- Keeps loose cables off a drive tube that spins inside a robot's forearm.
- The drive tube is 40 mm in diameter and turns at up to 3,100 rpm.
- Datum: the rear face of a steel disc that closes the forearm's front end. The disc is 3 mm thick, has a bore of 50 mm round the drive tube's axis, and is the only thing the guard can be held by.
- Cables enter, cross and leave between 170 and 385 mm behind the disc. They may press sideways with up to 100 N.
- The guard must never touch the drive tube. Nobody can see or reach it once the arm is closed.
- Dry air, some belt dust; 800 a year.

Since the guard is held at one end only, it has to be stiff over its whole length. A round tube is the stiffest simple shape here, and it gives the cables no edge to rub on. I take steel tube of 54 mm with a 2 mm wall. Its 50 mm bore matches the disc's and leaves 5 mm all round the spinning tube.

It is 440 mm long, which is 55 mm more than the cables need. With 100 N at its free end the tube itself bends by 100 x 440³ / (3 x 205,000 x 110,600) = 0.13 mm. How far the thin disc lets it tilt within the 5 mm gap is to be tested.

Sawing to length is the only shaping. The front end butts against the disc and is welded to it, and both are then zinc plated. S235 welds well, and strength doesn't matter at this load.

The part in OpenSCAD (millimetres):

```openscad
// Shaft guard.

$fn = 96;

SHAFT_GUARD = [54, 2, 440];

d = SHAFT_GUARD[0];
wall = SHAFT_GUARD[1];
length = SHAFT_GUARD[2];

eps = 0.01;

// A ring from z0 up to z1.
module band(d0, d1, z0, z1) {
    translate([0, 0, z0])
        difference() {
            cylinder(d = d1, h = z1 - z0);
            translate([0, 0, -eps])
                cylinder(d = d0, h = z1 - z0 + 2 * eps);
        }
}

band(d - 2 * wall, d, -length, 0);
```
